A drill's depth dial can be turned to any angle on the hub of its feed levers, and this part must then lock it there from behind. In mm forward from the hub's rear face, the 62 hub has a flange 67 across from 2.5 to 5, against whose front the dial's web lies; two M4 screws come back through that web, opposite each other on a 37.5 radius, and their tips reach 0. The dial's skirt surrounds the space with an 84 bore, and a fixed cup stands 0.5 behind the hub. When the depth stop is reached, a hand can load the joint with 24 N m; dust and cutting fluid get in, and 200 are wanted yearly.

The lock has to hold at any angle, so it works by friction: a ring behind the hub's flange is drawn toward the dial, and the flange is nipped between them.

The ring is 4.8 mm thick, with a recess 67.2 mm across and 2.3 mm deep for the flange. Its front face therefore stops 0.2 mm short of the dial. Without that gap the two would meet first, and the flange would stay loose. With about 3 kN in each screw and a friction of 0.12, the flange's two faces hold 2 x 0.12 x 6000 N x 32 mm = 46 N m, against the 24 N m asked.

The M4 threads are cut in the ring itself and use its full thickness, as there is no room for nuts in front of the cup. That calls for steel, and I turn it from C45 tube and blacken it. The outside is 83.5 mm, which slips into the dial's skirt.

The model, in build123d:

```python
"""Dial clamp. Two screws draw it toward the dial, and the hub's flange is nipped between them. In the hub's frame."""

from math import cos, radians, sin
from build123d import *

X, Y, Z = Vector(1, 0, 0), Vector(0, 1, 0), Vector(0, 0, 1)
CUT = Mode.SUBTRACT
CUP_D = 82
HUB_D = 62
HUB_FLANGE_D = 67
HUB_FLANGE_Z = (2.5, 5)
DIAL_SCREW_R = 37.5
DIAL_SCREW_ANGLES = (58, 238)
DIAL_CLAMP_D = CUP_D + 1.5
DIAL_NIP = 0.2


def polar(r, angle, *z):
    return (r * cos(radians(angle)), r * sin(radians(angle)), *z)


def facing(at, way, turn=0):
    """A place whose z points along way; its x is the nearest to +x (+y for a way along x), turned about way."""
    way = Vector(way).normalized()
    lead = Y if abs(way.X) > 0.999 else X
    return Location(Plane(at, lead - way * lead.dot(way), way)) * Rot(0, 0, turn)


def outline(points, plane=Plane.XY):
    """A closed outline through (u, v) or (u, v, corner radius)."""
    with BuildSketch() as sketch:
        with BuildLine():
            Polyline(*[p[:2] for p in points], close=True)
        make_face()
        for u, v, radius in (p for p in points if len(p) > 2):
            fillet(sketch.vertices().sort_by_distance((u, v, 0))[0], radius)
    return plane * sketch.sketch


def turned(profile, mode=Mode.ADD):
    """Revolves (radius, z) or (radius, z, corner radius) about z."""
    revolve(outline(profile, Plane.XZ), Axis.Z, mode=mode)


def rounds(d, places, way, length, mode=Mode.ADD):
    with Locations(*[facing(at, way) for at in places]):
        Cylinder(d / 2, length, align=(Align.CENTER, Align.CENTER, Align.MIN), mode=mode)


def drilled(d, places, way, depth):
    rounds(d, places, way, depth, CUT)


r, recess_r, floor, face = DIAL_CLAMP_D / 2, (HUB_FLANGE_D + 0.2) / 2, HUB_FLANGE_Z[0], HUB_FLANGE_Z[1] - DIAL_NIP
with BuildPart() as clamp:
    turned([(HUB_D / 2, 0), (r, 0), (r, face), (recess_r, face), (recess_r, floor), (HUB_D / 2, floor)])
    drilled(4, [polar(DIAL_SCREW_R, a, 0) for a in DIAL_SCREW_ANGLES], Z, face)

result = clamp.part
```
